- Turns air pressure into the stroke of a small gripper: 2.7 mm, 47 N pushing and 40 N pulling at 0.6 MPa.
- Datum: its rear face, with the piston at mid-stroke.
- Cylinder: bore 10.03; end stops 11.5 apart, with a 1 mm bumper on the piston's front face, round the rod.
- On the piston: Z-profile seal 10 x 6.5 x 1.4 and a split magnet ring 9.6 x 6.5 x 2.5.
- Rod: runs in a 4.005 guide that ends at 20.65. It is pushed through a U-cup whose free lip is 3.7 wide.
- Output: a 1.5 x 4.8 needle roller across the rod at 27.35, slip fit. Lever forks pass the rod 0.9 either side of its centre plane.
- Greased, in dry air. The shop's reamers start at 2 mm.
- 3,000 a year.

Piston and rod are turned as one piece of 303, so both diameters are concentric and there is no joint to loosen. The stops leave 11.5 − 2.7 − 1 = 7.8 mm for the piston's length, which holds both grooves.

The rod is 3.97 mm and polished for the seal. Its full diameter runs to 23.35 mm, past the 22.0 mm that the guide covers when the piston is back. Beyond that the tip is necked to 3.6 mm, under the seal's 3.7 mm lip, and a slim cone spreads the lip. The flats and the pin hole lie within the neck, so no cut edge touches the seal.

The tip is milled to 1.6 mm, which leaves 0.1 mm to each fork. The pin hole is too small to ream, so it is drilled 1.55 mm in a jig. At 40 N the metal beside it carries 40/3.1 = 13 MPa.

The part in CadQuery (millimetres):

```python
"""Piston. Piston and rod in one piece; the origin is in the rear face. Flats and pin hole lie within the neck, so no cut edge meets the seal."""

import cadquery as cq

LEAD = 0.3
STROKE = 2.7
CAP_STOP_Z = 12
PISTON_GROOVE_D = 6.5
PISTON_GROOVE_W = 1.8
PISTON_D, PISTON_L, ROD_D = 9.9, 7.8, 3.97
ROD_NECK_D, ROD_RAMP = 3.6, 0.7  # the rod's tip passes clear of the seal's lip, and a 15 degree cone spreads it
PISTON_Z = CAP_STOP_Z + STROKE / 2
MAGNET_AT = 1
MAGNET_W = 2.5
MAGNET_BORE = 6.5
SEAL_AT = 4.7
SHAFT_Z = 40.7
PIN_HOLE_D = 1.55
PIN_LEAD = 0.1
TONGUE_T, TONGUE_BELOW, TONGUE_ABOVE = 1.6, 3, 2.3  # the rod's flat tip: 1 mm of metal beside the pin's hole, 1.5 mm beyond it

PIN_Z = SHAFT_Z - PISTON_Z
ROD_END = PIN_Z + TONGUE_ABOVE
ROD_NECK_Z = PIN_Z - TONGUE_BELOW - LEAD
ROD_TIP = [(ROD_NECK_D / 2 - LEAD, ROD_END), (ROD_NECK_D / 2, ROD_END - LEAD), (ROD_NECK_D / 2, ROD_NECK_Z), (ROD_D / 2, ROD_NECK_Z - ROD_RAMP)]
PISTON_GROOVES = [(SEAL_AT, PISTON_GROOVE_W, PISTON_GROOVE_D), (MAGNET_AT, MAGNET_W, MAGNET_BORE)]  # from the rear face, width, floor

r = PISTON_D / 2
piston = (
    cq.Workplane("XZ")
    .polyline([(0, 0), (r - LEAD, 0), (r, LEAD), (r, PISTON_L - LEAD), (r - LEAD, PISTON_L), (ROD_D / 2, PISTON_L), *reversed(ROD_TIP), (0, ROD_END)])
    .close()
    .revolve(360, (0, 0, 0), (0, 1, 0))
)
for at, width, floor in PISTON_GROOVES:
    piston = piston.cut(cq.Workplane("XY", origin=(0, 0, at)).circle(2 * r).circle(floor / 2).extrude(width))

piston = piston.cut(
    cq.Workplane("XY", origin=(0, 0, PIN_Z - TONGUE_BELOW))
    .pushPoints([(0, k * (TONGUE_T + ROD_D) / 2) for k in (-1, 1)])
    .box(2 * ROD_D, ROD_D, TONGUE_BELOW + TONGUE_ABOVE, centered=(True, True, False))
)
for plane, y in (("ZX", TONGUE_T / 2), ("XZ", -TONGUE_T / 2)):
    piston = piston.copyWorkplane(cq.Workplane(plane, origin=(0, y, PIN_Z))).cskHole(PIN_HOLE_D, PIN_HOLE_D + 2 * PIN_LEAD, 90)

result = piston
```
